This crank carries the footplate of an ankle trainer round behind the heel to a sloping hinge. From the ankle axis, with x toward the sole and y toward the toes, the hinge's line passes through x 16.2, y 0 and leans 54° from x toward the heel; its two flanged bushes, 20 mm in bore, span 122 to 146 mm along that line. The footplate's slide has a channel of 25.2 by 8.2 mm, centred at x 112.5, and covers y −49 to 25 over its 34 mm of travel; an M4 screw in the rail at y 30 stops it at both ends. A gear sector brings 20 N m about the hinge; it seats square to the line, 112 mm along it, with two M4 screws 14 mm apart, their row 44.5 mm from it. The sector's fork, 25.1 mm wide, straddles the crank 36 to 39 mm from the line. The foot can push with 385 N along x at y 130; 200 are needed a year, for slow, greased indoor use.

One piece has to be slide rail, arm and journal, because any joint between them would lie where the bending is greatest. I mill it from 7075-T6 and hard anodise it for the sliding faces.

The rail is 25 by 8 mm to fit the channel and straight a little past the travel at both ends. At its foot the push has a lever of 180 mm: 69 N m, or 260 MPa, about half the yield. Below it the bar turns with 8 mm fillets into a foot 10 mm thick, square to the hinge.

The journal measures 19.94 mm, for 0.06 of play. Its root sees 385 N × 229 mm = 88 N m and 113 MPa, so a 1 mm fillet eases the corner. An M5 thread in its end takes a retaining cap.

The sector sits on a flat ledge with two M4 threads, and the bar's sides take its torque. An M4 thread through the rail is for the slide's stop screw.

CAD program (build123d, mm):

```python
"""Foot crank. In the yoke's frame, which starts at the ankle axis with x toward the sole and y toward the toes: the bar that the heel slide runs on, cranked round the heel to its journal."""

import math
from build123d import *

PITCH = {3: 0.5, 4: 0.7, 5: 0.8, 6: 1.0, 8: 1.25, 10: 1.5}
LEAD_IN = 0.5
SOLE_TILT = 6
BAR_W = 25
BAR_T = 8
BAR_LEAD_IN = 1
BLOCK_TO = 135
SUBTALAR_RISE = 42  # over the sole
SHAFT_ANGLE = 90 - SUBTALAR_RISE + SOLE_TILT
BEVEL_MODULE = 3
BEVEL_TEETH = 40
SECTOR_T = 6
SECTOR_GAP = 1
SECTOR_SEAT, SECTOR_SCREWS, SECTOR_THREAD = (39, 49.5), [(44.5, -7), (44.5, 7)], 7.5
HINGE_BUSH = (20, 23, 10)
HINGE_FLANGE = (30, 1.5)
JOURNAL_PLAY = 0.06
JOURNAL_FILLET = 1
HINGE_FLOAT = 0.3
CRANK_FOOT_T = 10
HINGE_HUB = 21
CRANK_AT = 108.5
CRANK_TIP = 37
CRANK_HAUNCH = (99, -53.5)
CRANK_FILLET = 8
HEEL_STOP = 30


def sin(degrees):
    return math.sin(math.radians(degrees))


def cos(degrees):
    return math.cos(math.radians(degrees))


def tan(degrees):
    return math.tan(math.radians(degrees))


def point(frame, x=0, y=0, z=0):
    return list((frame * Pos(x, y, z)).position)


PITCH_CONE, BEVEL_R = SHAFT_ANGLE / 2, BEVEL_MODULE * BEVEL_TEETH / 2
SECTOR_AT, SECTOR_FROM_APEX = BLOCK_TO - SECTOR_GAP - SECTOR_T, BEVEL_R / tan(PITCH_CONE) - SECTOR_T
SECTOR_IN_YOKE, HINGE_IN_YOKE = (Pos(SECTOR_AT - SECTOR_FROM_APEX, 0) * Rot(0, 0, -lean) * Plane((SECTOR_FROM_APEX, 0, 0), x_dir=(0, toward, 0), z_dir=(1, 0, 0)).location for lean, toward in ((0, -1), (SHAFT_ANGLE, 1)))


def filleted(corners, closed):
    """Lines and arcs through corners (x, y) or (x, y, radius)."""
    spots, runs = [Vector(c[0], c[1]) for c in corners], []
    for k, (corner, here) in enumerate(zip(corners, spots)):
        radius = corner[2] if len(corner) > 2 else 0
        if not radius:
            runs.append((here, None, here))
            continue
        back, on = (spots[k - 1] - here).normalized(), (spots[(k + 1) % len(spots)] - here).normalized()
        half = back.get_angle(on) / 2
        runs.append((here + back * (radius / tan(half)), here + (back + on).normalized() * (radius / sin(half) - radius), here + on * (radius / tan(half))))
    edges = []
    for k, (start, middle, end) in enumerate(runs):
        if middle is not None:
            edges.append(Edge.make_three_point_arc(start, middle, end))
        if (closed or k + 1 < len(runs)) and (runs[(k + 1) % len(runs)][0] - end).length > 1e-6:
            edges.append(Edge.make_line(end, runs[(k + 1) % len(runs)][0]))
    return Wire(edges)


def outline(corners):
    face = Face(filleted(corners, True))
    return face if face.normal_at().Z > 0 else -face


def spun(profile):
    """The half section (radius, z) of a round piece, ready to revolve about Z."""
    return Plane.XZ * outline(profile)


def bore(*steps):
    """A stepped hole down from z = 0, as (diameter, depth) pairs from the widest on."""
    profile, z = [(0, 0)], 0
    for d, depth in steps:
        profile += [(d / 2, z), (d / 2, -depth)]
        z = -depth
    return Solid.revolve(spun([*profile, (0, z)]), 360, Axis.Z)


def tap_drill_depth(d, depth):
    return depth + 2.5 * PITCH[d]


def tapped(d, depth):
    """A blind thread with its tapping hole."""
    return bore((d, depth), (d - PITCH[d], tap_drill_depth(d, depth)))


ALONG_X = Rot(0, 90, 0)
END_THREAD = 11


def by_hinge(x, z, *radius):
    """A corner in the yoke's side view, from its place in the hinge's frame."""
    return (*point(HINGE_IN_YOKE, x, 0, z)[:2], *radius)


def hinge_x(along, z):
    """Where the hinge's level z lies so far along the yoke."""
    return (along - by_hinge(0, z)[0]) / sin(SHAFT_ANGLE)


HUB_FRONT = CRANK_FOOT_T + HINGE_FLANGE[1]
HUB_BACK = HUB_FRONT + HINGE_HUB
JOURNAL_END = HUB_BACK + HINGE_FLANGE[1] + HINGE_FLOAT
JOURNAL_R, HEEL_STOP_SCREW = (HINGE_BUSH[0] - JOURNAL_PLAY) / 2, Pos(CRANK_AT + BAR_T, HEEL_STOP) * ALONG_X


def crank_side(*middle):
    """The crank's edge view, with the corners that lie between the sector's seat and the end of its foot."""
    back, c, (haunch, root) = CRANK_AT + BAR_T, BAR_LEAD_IN, CRANK_HAUNCH
    nose = by_hinge(SECTOR_SEAT[1], 0)
    return outline([(CRANK_AT, CRANK_TIP - c), (CRANK_AT + c, CRANK_TIP), (back - c, CRANK_TIP), (back, CRANK_TIP - c), (back, nose[1] + (nose[0] - back) * tan(SHAFT_ANGLE), CRANK_FILLET), *middle,
                    by_hinge(-BAR_W / 2, CRANK_FOOT_T), by_hinge(-BAR_W / 2, 0, 3), by_hinge(hinge_x(haunch, 0), 0, CRANK_FILLET), (haunch, root + haunch - CRANK_AT, CRANK_FILLET), (CRANK_AT, root, CRANK_FILLET)])


def round_part(profile):
    with BuildPart() as part:
        revolve(spun(profile), Axis.Z)
    return part.part


r, shoulder = JOURNAL_R, CRANK_FOOT_T
with BuildPart() as crank:
    extrude(crank_side(by_hinge(SECTOR_SEAT[1], 0), by_hinge(SECTOR_SEAT[0], 0), by_hinge(SECTOR_SEAT[0], shoulder)), amount=BAR_W / 2, both=True)
    with Locations(*[Pos(CRANK_AT + BAR_T / 2, CRANK_TIP, side * BAR_W / 2) * Rot(45, 0, 0) for side in (-1, 1)]):  # lead-ins for the slide
        Box(BAR_T, BAR_LEAD_IN / cos(45), BAR_LEAD_IN / cos(45), mode=Mode.SUBTRACT)
    with Locations(HINGE_IN_YOKE):
        add(round_part([(0, shoulder - 1), (r + 2 * JOURNAL_FILLET, shoulder - 1), (r + 2 * JOURNAL_FILLET, shoulder), (r, shoulder, JOURNAL_FILLET), (r, JOURNAL_END - LEAD_IN), (r - LEAD_IN, JOURNAL_END), (0, JOURNAL_END)]))
    with Locations(HINGE_IN_YOKE * Pos(0, 0, JOURNAL_END)):
        add(tapped(5, END_THREAD), mode=Mode.SUBTRACT)
    with Locations(*[HINGE_IN_YOKE * Pos(*spot) for spot in SECTOR_SCREWS]):
        add(tapped(4, SECTOR_THREAD), mode=Mode.SUBTRACT)
    with Locations(HEEL_STOP_SCREW):
        add(bore((4, BAR_T)), mode=Mode.SUBTRACT)

result = crank.part
```
